A self-driving flatbed carries its sensors on an arch. Each of the arch's two posts is bolted to a steel heel plate. This part ties the heel to the cross support under the deck, so that the deck's thin rim isn't bent.

Forward distances are from the deck's middle, heights from the ground:
- Heel: 50 mm wide, rear face at 619 forward, from 490 to 586 high.
- Support: web's front face at 560 forward, lower edge about 530 high at this place; flange's underside at 588 high, ending at 615 forward. The bend between them has an inside radius of 6.
- Sideways: the plate's inner face is flush with the heel's inner edge, 490 from the deck's middle line. The heel's two M10 threads, 515 from that line and 510 and 568 high, stay free.
- Deck screw: its M8 nut, 15 over the corners, sits under the flange at 595 forward, 480 from the middle line.
- Load: 218 N m per post, tipping it forward or back, when someone hauls on the arch with 500 N.
- Heel and support are mild steel, and are painted together with this part.
- 300 a year, for outdoor use.

The part has to carry a moment across a 59 mm gap between three steel faces, so it is a flat plate standing on edge, welded to all three. It is laser-cut from 8 mm S235, the same steel as its neighbours, with no bends.

The front edge runs from 490 to 588, along the heel's full height. The top edge lies under the flange. The rear edge stands on the web from 535 to 581, which leaves about 5 mm above the web's lower edge for the weld. A 7 mm chamfer at the upper rear corner clears the bend's 6 mm radius; a square corner would ride on the bend and hold the plate off both faces.

The shortest section is the 46 mm at the web. There the moment gives 218,000 / (8 x 46² / 6) = 77 MPa, even if the flange takes nothing. The lower edge runs straight between heel and web.

Flange and heel are welded on the plate's outer side only. On the inner side the deck screw's nut turns 2.5 mm from the plate, so a fillet under the flange would keep it from seating, and the heel ends flush. At the heel, a fillet with a 4 mm throat then sees 218,000 / (4 x 96² / 6) = 35 MPa.

CAD program (CadQuery, mm):

```python
"""Post gusset. Welded to a heel, and to web and flange of the front deck support.
Drawn lying flat: x is the distance forward from the deck's middle, y the height from the ground, and z runs across the plate from the middle of its thickness."""

import cadquery as cq

PLATE = 4
DECK_L = 1270
DECK_Z = 597
SUPPORT_Y = 555
SUPPORT_T = 5
HEEL = (50, 12)
HEEL_Z = (490, 586)
GUSSET_T = 8

web, heel, top = SUPPORT_Y + SUPPORT_T, DECK_L / 2 - PLATE - HEEL[1], DECK_Z - PLATE - SUPPORT_T

result = (
    cq.Workplane("XY")
    .polyline([(web, 535), (heel, HEEL_Z[0]), (heel, top), (web + 7, top), (web, top - 7)])
    .close()
    .extrude(GUSSET_T / 2, both=True)
)
```
